This part sits in the lower end of a breaker's insulating rod and houses the contact spring. Epoxy is cast round it. All heights are from its open lower end.

- Spring: 44 across, 60 long and 2,200 N with the contacts closed, pushing up.
- Below it a plunger head, 44.9 across and 6 thick, slides 4 down until it lands on a screwed ring, M48 x 1.5 and 8 thick. The spring still pushes 1,600 N then. In each opening the head lands at about 2 m/s and jerks a 2.2 kg contact set along, 10,000 times.
- The ring must tighten on a firm seat: a spanner in it turns the whole rod with 40 N m.
- The rod's core is 62 across; leave at least 4 of resin all round.
- A live metal head begins at 102. At least 17 of resin must stay below it, for 75 kV impulse. The part itself is earthed.

Indoors. 3,600 a year.

The depth adds up from what goes inside: 8 for the ring, 4 of travel, 6 of head and 60 of spring make 78. With a 5 mm end wall the cup is 83 long, which leaves 19 mm of resin to the live head. Its upper edge faces that head, so it is rounded to 4 mm to keep the field down.

The bore is 45, a running fit for the head. At the mouth it opens to M48 x 1.5 with a relief, and the step at 8 mm is the ring's seat. The outside is 52, leaving 5 mm of resin. The thinnest wall is 1.8 mm at the relief, still 284 mm², so 1,600 N gives only 6 MPa. Tightening the ring with 40 N m clamps it with about 5 kN at a friction of 0.15, which adds 18 MPa. The rest is reserve for the jerk of each opening, which an endurance test has to prove.

A waist 10 long and 1 deep locks the cup in the resin lengthwise, and a knurl above it takes the 40 N m. Everything is round, so it is turned from free-cutting bar and zinc-plated.

The model, in build123d:

```python
"""Spring cup. Its open lower end is at z = 16. Knurled above its waist; the retainer, a screwed ring, seats on the step of its bore, so a pin spanner in the retainer also turns the whole rod."""

from build123d import *

ROD_Z = 16
CUP_D = 52
CUP_BORE = 45
CUP_DEEP = 78
RETAINER_T = 8
RETAINER_THREAD = 48


def outline(points):
    """A polygon; a third number rounds that corner."""
    spots = [p if isinstance(p, Vector) else Vector(p[0], p[1]) for p in points]
    turning = sum(a.cross(b).Z for a, b in zip(spots, spots[1:] + spots[:1]))
    with BuildSketch() as sketch:
        Polygon(*(spots if turning > 0 else spots[::-1]), align=None)
        for point, spot in zip(points, spots):
            if not isinstance(point, Vector) and len(point) == 3:
                fillet(sketch.vertices().sort_by_distance(spot)[0], point[2])
    return sketch.sketch


def turned(start, *steps, bore=0, edge=0.3, lead_in=0):
    """The half section of a turned piece along z: from start, each step is (diameter, up to z). edge and lead_in chamfer its ends, outside and in the bore."""
    points, z = [], start
    for diameter, end in steps:
        points += [(diameter / 2, z), (diameter / 2, end)]
        z = end
    if edge:
        first, last = points[0][0], points[-1][0]
        points = [(first - edge, start), (first, start + edge), *points[1:-1], (last, z - edge), (last - edge, z)]
    if lead_in:
        points = [(bore / 2 + lead_in, start), *points, (bore / 2 + lead_in, z)]
    return Plane.XZ * outline([(bore / 2, start + lead_in), *points, (bore / 2, z - lead_in)])


CUT = Mode.SUBTRACT


def spring_cup_section():
    """Its top faces the live head, and is rounded to grade the field."""
    r, low, high, top = CUP_D / 2, ROD_Z + 40, ROD_Z + 50, ROD_Z + CUP_DEEP + 5
    return Plane.XZ * outline([(0, ROD_Z), (r, ROD_Z), (r, low), (r - 1, low), (r - 1, high), (r, high), (r, top, 4), (0, top)])


with BuildPart() as cup:
    revolve(spring_cup_section(), Axis.Z)
    revolve(turned(ROD_Z, (RETAINER_THREAD, ROD_Z + RETAINER_T - 2.5), (RETAINER_THREAD + 0.4, ROD_Z + RETAINER_T), (CUP_BORE, ROD_Z + CUP_DEEP), edge=0), Axis.Z, mode=CUT)

result = cup.part
```
